Each wing tip of a drone carries an upright fin made of two thin formed skins. Something must fill them, keep them apart and back the seam where their rims meet.

- Coordinates: x forward, y up from the wing's chord plane.
- The skins' outer outline has corners at (-176, 3), (-402, 178), (-642, 169), (-541, 10), (-541, -10), (-467, -56), (-368, -55) and (-270, -27), rounded by 8, 15, 6, 10, 10, 40, 100 and 200 mm.
- Skins are 0.45 mm thick, and the space between them is 8 mm. Their edges are rounded, 3 mm inside.
- Two bushes, 12 mm across, for the mounting screws: x = -290 and -440, y = 0.
- Side load in flight is about 10 N, spread over the fin.
- Weight at the tips is unwelcome.
- 80 a year.

The skins carry the 10 N side load; the core only has to hold them 8 mm apart and support their edge. Rigid foam is the lightest way. Its outline and holes are routed from 8 mm sheet, and its edge is then routed round from both sides. It must not be laser-cut: PVC foam would give off hydrogen chloride, and polystyrene foam melts and can catch fire.

The outline lies 0.6 mm inside the skins' outer one: 0.45 mm of skin and 0.15 mm of adhesive. The 3 mm edge radius fills the rounded rims, so the seam is backed all round.

Sixteen holes of 38 mm in three rows take out weight where the fin is broad. At least 8 mm of foam stays between them, and about 7 mm to the edge, enough to bond both skins. The foot has no such holes, because the fin is screwed to the wing there. It has only two 12.2 mm holes for the bushes, which take the screws' clamping force so that the foam isn't crushed.

CAD program (build123d, mm):

```python
"""Fin core. Its rounded edge fills the skins' rims and backs their seam"""

from build123d import *

GLUE = 0.15
FIN = [(-176, 3, 8), (-402, 178, 15), (-642, 169, 6), (-541, 10, 10), (-541, -10, 10), (-467, -56, 40), (-368, -55, 100), (-270, -27, 200)]
FIN_SKIN = 0.45
FIN_CORE = 8
FIN_SCREWS = (-290, -440)
FIN_BUSH = 12
CORE_EDGE, CORE_CELL, CORE_PITCH, CORE_ROWS = 3, 38, 48, [(-400, 45, 6), (-440, 92, 5), (-490, 138, 5)]  # lightening holes: middle of a row, count
CUT = Mode.SUBTRACT


def rounded(points):
    """A polygon whose corners (x, y, radius) are rounded."""
    with BuildSketch() as sketch:
        Polygon(*[p[:2] for p in points], align=None)
        for x, y, *radius in points:
            if radius:
                fillet(sketch.vertices().sort_by_distance((x, y, 0))[0], radius[0])
    face = sketch.face()
    return face if face.normal_at().Z > 0 else -face


def grown(face, by):
    with BuildSketch() as sketch:
        add(face)
        if abs(by) > 1e-6:
            offset(amount=by)
    return sketch.face()


def fin_core_plan():
    with BuildSketch() as sketch:
        add(grown(rounded(FIN), -FIN_SKIN - GLUE))
        with Locations(*[(x, 0) for x in FIN_SCREWS]):
            Circle(FIN_BUSH / 2 + 0.1, mode=CUT)
        for x, y, count in CORE_ROWS:
            with Locations((x, y)), GridLocations(CORE_PITCH, 1, count, 1):
                Circle(CORE_CELL / 2, mode=CUT)
    return sketch.face()


with BuildPart() as part:
    extrude(fin_core_plan(), amount=FIN_CORE)
    fillet([edge for face in part.faces().filter_by(Axis.Z) for edge in face.outer_wire().edges()], CORE_EDGE)

result = part.part
```
